At the centre of a three-jaw gripper a rotor keeps the jaws at one radius, and this fixed axle carries it. The axle stands on an 8 mm steel plate with a 40 mm H7 seat and four M8 screws on a 62 mm circle. Two ball bearings, 40 × 68 × 15 mm with an 8 mm spacer between, occupy 63 to 101 mm from the plate and are kept there by a circlip; if one jaw is blocked, the rotor pushes sideways with 2.6 kN at 104 mm. Beyond them a guiding nose with a 40 mm socket, 20 mm deep, starts at 130 mm and is drawn on by a central M12 screw that reaches back to 130 mm. Twelve a year.

Bearings and nose both want 40 mm, so one journal of that diameter serves them, from the bearing shoulder at 63 mm to the end at 150 mm. C45 bar turns cleanly and is strong enough for the thread and the circlip groove.

Below the shoulder the neck is 48 mm. The blocked jaw bends it at the flange with 2.6 kN × 94 mm = 244 N m, or 24 MPa. So the bearings set the diameter, not strength, and a 25 mm bore, 115 mm deep from the foot, takes out 0.44 kg. It stops short of the M12 thread at the other end, which is 26 mm deep for the 20 mm the screw enters.

The foot is a 78 mm flange, 10 mm thick, with four M8 threads. A pilot 6 mm long centres it in the plate's seat. The journal is turned against a centre, then pilot and bore follow from the other end.

The model, in CadQuery:

```python
"""Spindle. Stands on the back plate at z = 0."""

import cadquery as cq

LEAD = 0.5  # lead-in chamfer of bores, spigots and shaft ends
SLIP = 0.04  # a running or slip fit takes this off the shaft
PITCH = {4: 0.7, 5: 0.8, 6: 1, 8: 1.25, 10: 1.5, 12: 1.75, 16: 2}  # ISO metric coarse
ARM_D = 120
PAD_T = 10
NOSE_SOCKET = 20
BEARING_D = 40
BEARING_B = 15
BEARING_Y = 19
SPACER_L = 8
BEARING_END = BEARING_Y + 2 * BEARING_B + SPACER_L
SPINDLE_NECK_D, SPINDLE_FLANGE_D, SPINDLE_FLANGE_T, SPINDLE_SCREW_R = 48, 78, 10, 31
SPINDLE_PILOT_D, SPINDLE_PILOT_L, SPINDLE_BORE, SPINDLE_BORE_DEEP, SPINDLE_TAP = 40, 6, 25, 115, 26
CLIP_40 = (1.75, 37.5, 1.85, 6, 4.4, 2.5, 5.6)

SPINDLE_L = ARM_D + PAD_T + NOSE_SOCKET
SPINDLE_SHOULDER, SPINDLE_GROOVE = ARM_D - BEARING_END, ARM_D - BEARING_Y

pilot_r = (SPINDLE_PILOT_D - SLIP) / 2
flange_r = SPINDLE_FLANGE_D / 2
neck_r = SPINDLE_NECK_D / 2
seat_r = (BEARING_D - 0.02) / 2  # 40 g6

# Half section as (radius, z)
SPINDLE_OUTSIDE = [
    (0, -SPINDLE_PILOT_L),
    (pilot_r - LEAD, -SPINDLE_PILOT_L),
    (pilot_r, -SPINDLE_PILOT_L + LEAD),
    (pilot_r, 0),
    (flange_r - LEAD, 0),
    (flange_r, LEAD),
    (flange_r, SPINDLE_FLANGE_T - LEAD),
    (flange_r - LEAD, SPINDLE_FLANGE_T),
    (neck_r, SPINDLE_FLANGE_T),
    (neck_r, SPINDLE_SHOULDER - LEAD),
    (neck_r - LEAD, SPINDLE_SHOULDER),
    (seat_r, SPINDLE_SHOULDER),
    (seat_r, SPINDLE_L - 1),
    (seat_r - 1, SPINDLE_L),
    (0, SPINDLE_L),
]

clip_groove = (
    cq.Workplane("XY", origin=(0, 0, SPINDLE_GROOVE))
    .circle(SPINDLE_NECK_D / 2)
    .circle(CLIP_40[1] / 2)
    .extrude(CLIP_40[2])
)

spindle = (
    cq.Workplane("XZ")
    .polyline(SPINDLE_OUTSIDE)
    .close()
    .revolve(360, (0, 0, 0), (0, 1, 0))
    .cut(clip_groove)
)

# Bore from the pilot end
spindle = spindle.faces("<Z").workplane().hole(SPINDLE_BORE, SPINDLE_BORE_DEEP)

# A blind M12 thread in the nose, drilled three pitches deeper
spindle = (
    spindle.faces(">Z").workplane().hole(12, SPINDLE_TAP)
    .faces(">Z").workplane().hole(round(12 - PITCH[12], 1), SPINDLE_TAP + 3 * PITCH[12])
)

# Screw holes through the flange
spindle = (
    spindle.copyWorkplane(cq.Workplane("XY", origin=(0, 0, SPINDLE_FLANGE_T)))
    .polarArray(SPINDLE_SCREW_R, 0, 360, 4)
    .hole(8, SPINDLE_FLANGE_T)
)

result = spindle
```
